Slewing body of a six-axis robot; it carries the shoulder. Datum: slewing axis, z from the robot's foot, x forward, y left.

- Slewing reducer, from below: face at z 225, pilot 210, twelve M10 on 232. Above it a 204 mm gear at z 257 to 277 and its bearing, 110 outside, at z 282 to 295.
- Cable pipe, 65 mm, up the axis; its seal is 85 × 10, flush with z 320.
- Slewing motor, upright, at x −18, y −127: face z 320, pilot 110, four M8 on 145.
- Shoulder axis: along y at x 150, z 525. Reducer on the left: face y 135, pilot 238, sixteen M10 on 260. Its motor on the right: face y 75, pilot 110, four M8 on 145.
- The arm swings on the left, from 100 degrees back to 160 forward. Two crush tubes stop it 178 mm from the shoulder axis, with up to 66 kN.
- A 30 mm stop pin, 75 deep, hangs 180 mm to the right of the axis.
- Peaks: 2,450 N m slewing, 3,900 N m shoulder.
- A hoist must be able to lift the robot by two slings, one through this piece and one round the lower arm. 500 a year.

Two drives at right angles must sit in one stiff piece that is hoisted and slewed, so I cast it in aluminium A356. Sand suits 500 a year and a shape this large.

It is a hollow deck with an upright cheek on the left. The deck is cored from below, with ribs and 12 mm side walls, of which the left one is machined down to 9 mm, and houses the slewing gears. The mould parts along the cheek. The cheek is 41 mm deep at its rim, with a 17 mm web, which puts the metal where it resists bending.

The seats of the shoulder motor and its reducer are both bored from the left in one set-up, so shaft and input line up. The slewing reducer and the gear bearing likewise share a set-up from below.

Cast ledges and abutments carry the crush tubes close to the cheek. A 50 mm eye at the rear takes one of the two slings. It stands 338 mm behind the slewing axis, so the robot would tip if it hung from the eye alone. The eye's rims have only 0.6 mm chamfers, and above the eye the sling bends over the cheek's rim, whose left edges are not rounded. A textile sling must therefore wear a cut-resistant sleeve through the eye and up past the top of the cheek.

The part in FreeCAD (millimetres):

```python
"""Turret."""

import math

import FreeCAD as App
import Part
from FreeCAD import Vector


class Cut:
    def __init__(self, kind, way, spots, size, depth, inner=0, turn=0):
        self.kind, self.way, self.spots, self.size = kind, way, spots, size
        self.depth, self.inner, self.turn = depth, inner, turn


class Reducer:
    def __init__(self, d, pilot, circle, count):
        self.d, self.pilot, self.circle, self.count = d, pilot, circle, count


class Motor:
    def __init__(self, pilot, circle):
        self.pilot, self.circle = pilot, circle


class Gear:
    def __init__(self, module, teeth):
        self.module, self.teeth = module, teeth


class Buffer:  # it lies on a ledge, at a radius, beside the flank of the lug that meets it
    def __init__(self, height, length, screw, radius, flank, ledge):
        self.height, self.length, self.screw = height, length, screw
        self.radius, self.flank, self.ledge = radius, flank, ledge


WAYS = {"+X": App.Rotation(Vector(1, 1, 1), 120), "+Y": App.Rotation(Vector(1, 0, 0), -90), "-Y": App.Rotation(Vector(1, 0, 0), 90),
        "+Z": App.Rotation(), "-Z": App.Rotation(Vector(1, 0, 0), 180)}


def spread(axis, centre, offsets):
    """Points round a centre, in the plane square to the axis X, Y or Z."""
    x, y, z = centre
    return [{"X": (x, y + a, z + b), "Y": (x + a, y, z + b), "Z": (x + a, y + b, z)}[axis] for a, b in offsets]


def polar(radius, angle):
    return radius * math.cos(math.radians(angle)), radius * math.sin(math.radians(angle))


def ring(axis, centre, circle, count):
    return spread(axis, centre, [polar(circle / 2, (180 + 360 * k) / count) for k in range(count)])


def corners(axis, centre, a, b):
    return spread(axis, centre, [(i * a / 2, j * b / 2) for i, j in ((-1, -1), (1, -1), (1, 1), (-1, 1))])


def centres(a, b):
    return a.module * (a.teeth + b.teeth) / 2


PITCH = {3: 0.5, 4: 0.7, 5: 0.8, 6: 1, 8: 1.25, 10: 1.5, 12: 1.75, 16: 2}  # ISO 261
STOCK = 3
DRAFT = 1.2
LEAD_IN = 0.6
WARM_SEAT = {24: 24 - 0.012, 42: 42 - 0.02, 110: 110 - 0.04}  # N7 bearing seats in aluminium, which still grip when 35 K warmer
ZERO_PIN = 8
SHOULDER_X = 150
SHOULDER_Z = 525
RANGES = {"J1": (-170, 170), "J2": (-100, 160), "J3": (-175, 78), "J4": (-200, 200), "J5": (-140, 140), "J6": (-450, 450)}
OVERRUN = 2  # J2 and J3 meet their buffers so far beyond their ranges
MASTERING = {"J1": 0, "J2": -75, "J3": -55}  # here a pin passes through the zero holes of both links; J4 to J6 have witness marks at 0
J1_UNIT = Reducer(250, 210, 232, 12)  # hollow cycloidal, size 100
J2_UNIT = Reducer(280, 238, 260, 16)  # cycloidal, size 160
MAIN_MOTOR = Motor(110, 145)
J1_WHEEL, J1_PINION = Gear(2, 100), Gear(2, 28)
STOP_AT = 180
J1_ZERO = (-170, -20)  # on the turret
PIPE_D = 65
DECK_Z, DECK_TOP, DECK_WALL, DECK_CEILING, TURRET_PARTING, DECK_LEFT, DECK_RIGHT = 225, 292, 12, 280, 100, 150, -208
DECK_ROOF, DECK_RIBS = 268, ((95, 0, 24, 420), (186, 0, 48, 420), (0, 108, 700, 26))  # x, y, length, width
DECK_PLAN = [(205, 100), (200, -60, 110), (112, DECK_RIGHT, 60), (-160, DECK_RIGHT, 60), (-280, -30, 150), (-318, 100),
             (-290, DECK_LEFT + STOCK, 25), (180, DECK_LEFT + STOCK, 25)]
CHEEK = [(-312, 280), (-320, 362, 25), (-402, 388, 50), (-432, 465, 90), (-396, 572, 50), (-260, 545, 200), (-130, 556, 200),
         (110, 652, 60), (250, 600, 60), (286, 510, 60), (296, 402, 40), (204, 358, 25), (200, 280)]
CHEEK_NEAR, CHEEK_FAR, CHEEK_WEB, RIB_X = 89, 130, 106, 176
CHEEK_RECESS = [(-290, 312, 12), (-60, 312, 20), (-60, 560, 14), (-128, 536, 100), (-260, 526, 100), (-382, 550, 20), (-410, 468, 60), (-388, 404, 30),
                (-298, 378, 30)]
RIB_ROWS = ((-50, 12, 290), (30, 16, 372), (96, 20, 422))  # y, half width, top
LUG_AT, LUG_R, LUG_FACE, LUG_HOLE = (-338, 474), 84, 78, 50
J1_MOTOR_ANGLE, J1_MOTOR_Z, J1_GEAR_Z = 262, 320, 257
J1_MOTOR_AT = polar(centres(J1_WHEEL, J1_PINION), J1_MOTOR_ANGLE)
J1_BEARING_Z, J1_SEAL = J1_GEAR_Z + 25, (PIPE_D, 85, 10)
J2_MOTOR_Y, J2_CASE_Y, J2_FLOOR = 75, 135, 104
POST_AT = (-25, 83, 470)
CABLE_WINDOW = (-190, 336)
PIPE_COVER_SCREWS = corners("Z", (0, 0, J1_MOTOR_Z), 76, 76)
BRACKET_SCREWS = [(x, DECK_LEFT, 262) for x in (5, 55)]
GUARD_X = -118
GUARD_Y = -196
GUARD_SCREWS = [(GUARD_X + x, GUARD_Y + 28, J1_MOTOR_Z) for x in (-14, 14)]
DOG_SCREW_Z = 240
DOG_SHANK = 30
DOG_SEAT = 75
J2_BUFFER, J2_BUFFER_Y = Buffer(40, 70, 6, 178, 26, 20), J2_CASE_Y
J2_ZERO_R = 175
J2_ENDS = [(end + side * OVERRUN, side) for end, side in zip(RANGES["J2"], (-1, 1))]


def by_lug(angle, y, radius=J2_BUFFER.radius, beside=0):
    """Where the lower arm's lug, or a point beside it, passes the turret's cheek at that angle of J2."""
    return tuple(App.Rotation(Vector(0, 1, 0), angle).multVec(Vector(beside, y, radius)) + Vector(SHOULDER_X, 0, SHOULDER_Z))


def buffer_foot(buffer):
    """How far from the middle of the lug the buffer's abutment stands."""
    return buffer.flank + buffer.length


def between_buffers(half, short):
    """The corners of what stands on the cheek between J2's buffers, and reaches so far under each."""
    return [(*by_lug(angle, 0, J2_BUFFER.radius + half * k, side * (buffer_foot(J2_BUFFER) - short))[::2], 4) for angle, side in J2_ENDS for k in (-side, side)]


J2_LEDGES, J2_ABUTMENT = between_buffers(24, J2_BUFFER.ledge), between_buffers(29, 4) + [(44, 302, 30), (-24, 354, 30)]
ABUTMENT_HOLLOW, ABUTMENT_FLOOR = [(-12, 371, 6), (24, 380, 10), (86, 344, 8), (96, 319, 6), (48, 320, 14)], 116
J2_BUFFER_SCREWS = [by_lug(angle, J2_BUFFER_Y, beside=side * (buffer_foot(J2_BUFFER) - J2_BUFFER.ledge / 2)) for angle, side in J2_ENDS]
J1_PLUG, J2_PLUG = (-28, -198, 301), (SHOULDER_X - 40, J2_MOTOR_Y, SHOULDER_Z + 88)
SADDLE_SCREWS, LUG_THREAD, RIB_THREAD = [(x, *J1_PLUG[1:]) for x in (-130, -108)], (-307, 86, 429), (195, 70, 342)
DECK_PAD, DECK_PAD_DEPTH, DECK_PAD_PITCH = (60, 26, 11), 1.5, 18
DECK_PADS = [(x, DECK_RIGHT + DECK_PAD_DEPTH, 256) for x in (-104, 58)]
J1_VENT, J2_VENT = (-80, 10, J1_MOTOR_Z), (SHOULDER_X - 40, J2_MOTOR_Y, SHOULDER_Z - 88)
TURRET_CUTS = {
    "underside": Cut("face", "-Z", [(-56, -27, DECK_Z)], (530, 370, 1), STOCK),
    "J1 seat": Cut("seat", "-Z", [(0, 0, DECK_CEILING - 1)], J1_UNIT.pilot, DECK_CEILING - 1 - DECK_Z, 66),
    "bearing seat": Cut("seat", "-Z", [(0, 0, J1_BEARING_Z + 13)], WARM_SEAT[110], J1_BEARING_Z + 14 - DECK_CEILING, 66),
    "bearing relief": Cut("pocket", "-Z", [(0, 0, J1_BEARING_Z + 16)], 102, 3, 66),
    "J1 case threads": Cut("tap", "-Z", ring("Z", (0, 0, DECK_Z), J1_UNIT.circle, J1_UNIT.count), 10, 22.5, 25),
    "dog seat": Cut("seat", "-Z", [(0, -STOP_AT, DECK_Z + DOG_SEAT)], DOG_SHANK, DOG_SEAT),
    "J1 zero hole": Cut("ream", "-Z", [(*J1_ZERO, DECK_Z)], ZERO_PIN, DECK_TOP - DECK_Z),
    "J1 motor face": Cut("pocket", "+Z", [(-44, -82, J1_MOTOR_Z)], (240, 270, 11), 10),
    "J1 motor seat": Cut("seat", "+Z", [(*J1_MOTOR_AT, J1_MOTOR_Z - 8)], MAIN_MOTOR.pilot, 8),
    "pinion room": Cut("pocket", "+Z", [(*J1_MOTOR_AT, J1_GEAR_Z - 2)], 64, 62),
    "seal seat": Cut("seat", "+Z", [(0, 0, J1_MOTOR_Z - J1_SEAL[2])], J1_SEAL[1], J1_SEAL[2], 66),
    "J1 motor threads": Cut("tap", "+Z", ring("Z", (*J1_MOTOR_AT, J1_MOTOR_Z), MAIN_MOTOR.circle, 4), 8, 19),
    "guard threads": Cut("tap", "+Z", GUARD_SCREWS, 6, 13),
    "pipe cover threads": Cut("tap", "+Z", PIPE_COVER_SCREWS, 5, 11),
    "J1 vent": Cut("tap", "+Z", [J1_VENT], 10, 13, 46),
    "J2 case face": Cut("face", "+Y", [(SHOULDER_X, J2_CASE_Y, SHOULDER_Z)], 290, STOCK, 225),
    "J2 seat": Cut("seat", "+Y", [(SHOULDER_X, J2_CASE_Y - 26, SHOULDER_Z)], J2_UNIT.pilot, 26, 226),
    "J2 case threads": Cut("tap", "+Y", ring("Y", (SHOULDER_X, J2_CASE_Y, SHOULDER_Z), J2_UNIT.circle, J2_UNIT.count), 10, 23, 58),
    **{f"buffer seat {k}": Cut("pocket", "+Y", [by_lug(angle, J2_BUFFER_Y, beside=side * (buffer_foot(J2_BUFFER) - 16))], (76, 32, 11), J2_BUFFER.height + 5, turn=angle - 90)
       for k, (angle, side) in enumerate(J2_ENDS, 1)},
    "buffer threads": Cut("tap", "+Y", J2_BUFFER_SCREWS, J2_BUFFER.screw, 16),
    "J2 zero hole": Cut("ream", "+Y", [by_lug(MASTERING["J2"], CHEEK_FAR, J2_ZERO_R)], ZERO_PIN, CHEEK_FAR - CHEEK_NEAR + 1),
    "bracket pad": Cut("face", "+Y", [(-55, DECK_LEFT, 256)], (490, 78, 1), STOCK),
    "bracket threads": Cut("tap", "+Y", BRACKET_SCREWS, 8, 14, 16),
    "J2 motor face": Cut("face", "-Y", [(SHOULDER_X, J2_MOTOR_Y, SHOULDER_Z)], 232, STOCK, 100),
    "J2 motor seat": Cut("seat", "+Y", [(SHOULDER_X, J2_MOTOR_Y - 2 * STOCK, SHOULDER_Z)], MAIN_MOTOR.pilot, J2_FLOOR - J2_MOTOR_Y + 2 * STOCK),
    "J2 motor lead-in": Cut("chamfer", "-Y", [(SHOULDER_X, J2_MOTOR_Y, SHOULDER_Z)], MAIN_MOTOR.pilot, 0),
    "J2 motor threads": Cut("tap", "-Y", ring("Y", (SHOULDER_X, J2_MOTOR_Y, SHOULDER_Z), MAIN_MOTOR.circle, 4), 8, 19),
    "J2 grease ports": Cut("tap", "-Y", [J2_PLUG, J2_VENT], 10, 13, 31),
    "spot faces": Cut("sink", "-Y", [J1_PLUG, *SADDLE_SCREWS, LUG_THREAD], 20, 11),
    "spare threads": Cut("tap", "-Y", [*SADDLE_SCREWS, LUG_THREAD], 8, 12),
    "J1 grease port": Cut("tap", "-Y", [J1_PLUG], 10, 13, 45),
    "lifting eye seat": Cut("pocket", "-Y", [(LUG_AT[0], LUG_FACE, LUG_AT[1])], 64, STOCK),
    "lifting eye": Cut("seat", "-Y", [(LUG_AT[0], CHEEK_WEB + 2, LUG_AT[1])], LUG_HOLE, CHEEK_WEB + 2 - LUG_FACE),
    "lifting eye, far edge": Cut("chamfer", "+Y", [(LUG_AT[0], CHEEK_WEB, LUG_AT[1])], LUG_HOLE, 0),
    "clamp pad": Cut("sink", "-Y", [POST_AT], 32, STOCK),
    "clamp thread": Cut("tap", "-Y", [POST_AT], 6, 15),
    "dog screw thread": Cut("tap", "-Y", [(0, DECK_RIGHT, DOG_SCREW_Z)], 8, 17, 19),
    "equipment pads": Cut("pocket", "-Y", DECK_PADS, DECK_PAD, DECK_PAD_DEPTH),
    "equipment threads": Cut("tap", "-Y", [(x + DECK_PAD_PITCH * k, y, z) for x, y, z in DECK_PADS for k in (-1, 0, 1)], 6, DECK_WALL + 4),
    "rib thread": Cut("tap", "+X", [RIB_THREAD], 12, 18),
}


def facing(way, origin=(0, 0, 0)):
    """The plane through origin that looks that way."""
    return App.Placement(Vector(*origin), WAYS[way])


def outline(points, plane=facing("+Z"), inset=0):
    """A closed outline through (x, y) or (x, y, corner radius)."""
    spots = [Vector(p[0], p[1], 0) for p in points]
    area = sum(a.x * b.y - b.x * a.y for a, b in zip(spots, spots[1:] + spots[:1]))
    side = 1 if area > 0 else -1
    bends = []
    for k, point in enumerate(points):
        spot = spots[k]
        before = (spot - spots[k - 1]).normalize()
        after = (spots[(k + 1) % len(spots)] - spot).normalize()
        turn = side * (before.x * after.y - before.y * after.x)
        bend = 1 if turn > 0 else -1  # -1 at a hollow corner
        spread_out = 1 + before.dot(after)
        inward = Vector(-before.y - after.y, before.x + after.x, 0) * (side / spread_out)
        spot = spot + inward * inset
        if len(point) > 2:
            radius = point[2] - bend * inset
            reach = radius * abs(turn) / spread_out
            centre = spot + inward * (bend * radius)
            middle = centre + (spot - centre).normalize() * radius
            bends.append([plane.multVec(p) for p in (spot - before * reach, middle, spot + after * reach)])
        else:
            bends.append([plane.multVec(spot)])
    edges = []
    for k, bend in enumerate(bends):
        last = bends[k - 1][-1]
        if (bend[0] - last).Length > 1e-6:
            edges.append(Part.LineSegment(last, bend[0]).toShape())
        if len(bend) > 1:
            edges.append(Part.Arc(*bend).toShape())
    return Part.Wire(edges)


def spin(points, plane):
    """Revolves (radius, along) points about the plane's own y axis."""
    return Part.Face(outline(points, plane)).revolve(plane.Base, plane.Rotation.multVec(Vector(0, 1, 0)), 360)


def rod(size, start, end, x=0, y=0):
    """Upright, with a diameter or a rectangle (width, height, corner radius)."""
    if not isinstance(size, tuple):
        return Part.makeCylinder(size / 2, end - start, Vector(x, y, start))
    width, height, radius = size
    points = [(a, b, radius) for a, b, _ in corners("Z", (x, y, 0), width, height)]
    return Part.Face(outline(points, facing("+Z", (0, 0, start)))).extrude(Vector(0, 0, end - start))


def drafted(points, parting, end, draft=DRAFT):
    """Draws an outline on the parting plane y = parting out to the end, with draft."""
    inset = abs(end - parting) * math.tan(math.radians(draft))
    return Part.makeLoft([outline(points, facing("-Y", (0, parting, 0))), outline(points, facing("-Y", (0, end, 0)), inset)], True, True)


def tap_drill(thread):
    return round(thread - PITCH[thread] + 0.001, 1)


def cutter(cut):
    """What one such feature takes away, about the origin, open toward +z."""
    r = 0 if isinstance(cut.size, tuple) else cut.size / 2
    upright = facing("-Y")
    if cut.kind in ("tap", "ream"):
        if cut.kind == "tap":
            pilot, deep = tap_drill(cut.size) / 2, cut.inner or cut.depth + 3 * PITCH[cut.size]
        else:
            pilot, deep = r - 0.125, cut.depth + 1
        return spin([(0, 0), (r, 0), (r, -cut.depth), (pilot, -cut.depth), (pilot, -deep), (0, -deep - 0.6 * pilot)], upright)
    if cut.kind == "seat":
        return spin([(0, 0), (r, 0), (r, cut.depth - LEAD_IN), (r + LEAD_IN, cut.depth), (0, cut.depth)], upright)
    if cut.kind == "chamfer":
        return spin([(0, -LEAD_IN), (r, -LEAD_IN), (r + 2 * LEAD_IN, LEAD_IN), (0, LEAD_IN)], upright)
    return rod(cut.size, 0, cut.depth)


def machine(body, cuts):
    tools = []
    for cut in cuts.values():
        tool = cutter(cut)
        turn = App.Placement(Vector(0, 0, 0), App.Rotation(Vector(0, 0, 1), cut.turn))
        tools += [tool.transformed((facing(cut.way, spot) * turn).toMatrix()) for spot in cut.spots]
    return body.cut(tools).removeSplitter()


def deck_wedge(bottom, top):
    """The turret seen from the front: its top falls away from the parting."""
    fall = 400 * math.tan(math.radians(DRAFT))
    profile = outline([(TURRET_PARTING + 400, bottom), (TURRET_PARTING + 400, top - fall), (TURRET_PARTING, top),
                       (TURRET_PARTING - 400, top - fall), (TURRET_PARTING - 400, bottom)], facing("+X", (-400, 0, 0)))
    return Part.Face(profile).extrude(Vector(800, 0, 0))


def turret_body():
    shoulder, lug = facing("+Z", (SHOULDER_X, 0, SHOULDER_Z)), facing("+Z", (LUG_AT[0], 0, LUG_AT[1]))

    deck = Part.Face(outline(DECK_PLAN[:6], facing("+Z", (0, 0, DECK_Z - 100)))).extrude(Vector(0, 0, 200))
    deck = deck.common(deck_wedge(DECK_Z - STOCK, DECK_TOP))
    deck = deck.makeFillet(10, [e for e in deck.Edges if e.CenterOfMass.z > DECK_TOP - 10 and e.CenterOfMass.y < TURRET_PARTING - 1])

    ledge = Part.Face(outline(DECK_PLAN[5:] + DECK_PLAN[:1], facing("+Z", (0, 0, DECK_Z - 100)))).extrude(Vector(0, 0, 200))
    ledge = ledge.common(deck_wedge(DECK_Z - STOCK, DECK_TOP))

    saddle = Part.Face(outline([(-146, -201, 14), (54, -201, 14), (64, TURRET_PARTING), (-156, TURRET_PARTING)],
                               facing("+Z", (0, 0, J1_MOTOR_Z - 42)))).extrude(Vector(0, 0, 84))
    saddle = saddle.common(deck_wedge(DECK_Z, J1_MOTOR_Z + 9))

    cheek = drafted(CHEEK, TURRET_PARTING, CHEEK_NEAR).fuse(drafted(CHEEK, TURRET_PARTING, CHEEK_FAR)).removeSplitter()
    cheek = cheek.makeFillet(8, [e for e in cheek.Edges if e.BoundBox.YMax < CHEEK_NEAR + 1])
    cheek = cheek.cut(drafted(CHEEK_RECESS, CHEEK_FAR, CHEEK_WEB, 5))

    turret = deck.fuse([ledge, saddle, cheek]).removeSplitter()
    top = J2_BUFFER_Y + J2_BUFFER.height + 2
    turret = turret.fuse(drafted(J2_LEDGES, CHEEK_FAR - 2, J2_BUFFER_Y + STOCK)).removeSplitter()
    turret = turret.fuse(drafted(J2_ABUTMENT, CHEEK_FAR - 2, top)).removeSplitter()
    turret = turret.cut(drafted(ABUTMENT_HOLLOW, top, ABUTMENT_FLOOR, 3))
    turret = turret.fuse(spin([(0, J2_MOTOR_Y - STOCK), (108, J2_MOTOR_Y - STOCK), (114, 84, 4), (141, 84, 4), (143, TURRET_PARTING), (141, J2_CASE_Y + STOCK),
                               (0, J2_CASE_Y + STOCK)], shoulder)).removeSplitter()
    turret = turret.cut(spin([(0, J2_FLOOR), (113, J2_FLOOR, 5), (116, J2_CASE_Y + 4), (0, J2_CASE_Y + 4)], shoulder))
    turret = turret.fuse(spin([(0, LUG_FACE - 2), (46, LUG_FACE - 2, 40), (LUG_R - 8, CHEEK_NEAR + 3), (0, CHEEK_NEAR + 3)], lug)).removeSplitter()
    turret = turret.fuse(spin([(0, POST_AT[1] - STOCK), (13, POST_AT[1] - STOCK), (16, CHEEK_NEAR + 3), (0, CHEEK_NEAR + 3)],
                              facing("+Z", (POST_AT[0], 0, POST_AT[2])))).removeSplitter()
    rib = Part.makeLoft([outline([(RIB_X - w, 280), (RIB_X + w, 280), (RIB_X + w, top, 6), (RIB_X - w, top, 6)], facing("-Y", (0, y, 0)))
                         for y, w, top in RIB_ROWS], True, True)  # front rib
    turret = turret.fuse(rib).removeSplitter()
    blend = Part.makeLoft([outline([(-290 + k, 280), (178 - k, 280), (178 - k, top), (-290 + k, top)], facing("-Y", (0, y, 0)))
                           for y, k, top in ((44, 12, 289), (68, 6, 296), (82, 3, 310), (91, 0, 336))], True, False, False, 8)  # blend from the deck into the cheek
    turret = turret.fuse(blend).removeSplitter()
    return turret.cut(spin([(0, 40), (30, 40), (24, TURRET_PARTING), (27, CHEEK_FAR + 2), (0, CHEEK_FAR + 2)],
                           facing("+Z", (CABLE_WINDOW[0], 0, CABLE_WINDOW[1]))))


def turret_room():
    room = Part.Face(outline(DECK_PLAN, facing("+Z", (0, 0, DECK_ROOF)), DECK_WALL)).extrude(Vector(0, 0, -61))
    walls = [rod((length, width, 1), 0, DECK_TOP, x, y) for x, y, length, width in DECK_RIBS]
    walls.append(rod(J1_UNIT.d + 6, 0, DECK_TOP))
    walls.append(rod((104, 130, 10), 0, DECK_TOP, -6, -160))
    walls.append(rod((76, 26, 13), 0, DECK_TOP, J1_ZERO[0] + 25, J1_ZERO[1]))
    walls += [rod((18, 70, 1), 0, DECK_TOP, x, y) for x, y, _ in BRACKET_SCREWS]
    for wall in walls:
        room = room.cut(wall)
    return room.fuse([
        rod(J1_UNIT.pilot - 2 * STOCK, DECK_CEILING - 70, DECK_CEILING - 4),
        rod(PIPE_D + 7, DECK_Z, J1_MOTOR_Z + 2),
        rod(96, DECK_Z, J1_BEARING_Z + 13),
        rod(58, J1_GEAR_Z, J1_MOTOR_Z + 1, *J1_MOTOR_AT),
    ]).removeSplitter()


turret = turret_body().cut(turret_room()).removeSplitter()

result = machine(turret, TURRET_CUTS)
Part.show(result)
```
